An angle sensor reads a small magnet on the end of a hinge pin. Design what holds the magnet there.

Take the flat end of the pin's head as datum. The pin is hardened, magnetic steel, with a centred recess 8.1 mm in diameter and 1 mm deep. The magnet is a disc, 6 mm in diameter and 2.5 mm thick, magnetised across its diameter. The sensor's board faces the pin 6.7 mm away, and the magnet's near face should stand 3 mm from it. The magnet must stay centred and turn with the pin.

The steel should draw off as little of the field as possible. There is no load beyond the magnet's weight and knocks. The space is covered but not sealed, and sites are damp. Quantity: 120 a year.

Steel right behind the magnet would short-circuit part of its field, so the holder also has to be a non-magnetic spacer. Aluminium 6061-T6 does this and turns easily. Pocket, outside and parting cut come from one chucking, which keeps the pocket true to the outside.

The cup is 8 mm in diameter and 4.7 mm long. One millimetre sits in the pin's recess and 3.7 mm stands out, which leaves the wanted 3 mm to the board. The pocket is 6.1 mm wide and 2.5 mm deep, so the magnet lies flush with the mouth.

Behind the magnet 2.2 mm of solid aluminium remains before the steel, and the wall round it is 0.95 mm. Both joints have about 0.1 mm of diametral room for adhesive, so together they let the magnet sit up to 0.1 mm off the recess's axis. The mouth's outer edge has a 0.3 mm chamfer.

The model, in CadQuery:

```python
"""Magnet cup. Keeps the sensor's magnet off the steel of the pin.
z = 0 is the cup's mouth, 3.7 mm out from the flat end of the pin's head, and z runs toward the pin."""

import cadquery as cq

MAGNET_D = 6
MAGNET_HEIGHT = 2.5
CUP_D = 8
CUP_HEIGHT = 4.7

result = (
    cq.Workplane("XY")
    .circle(CUP_D / 2)
    .extrude(CUP_HEIGHT)
    .faces("<Z")
    .edges()
    .chamfer(0.3)
    .faces("<Z")
    .workplane()
    .hole(MAGNET_D + 0.1, MAGNET_HEIGHT)
)
```
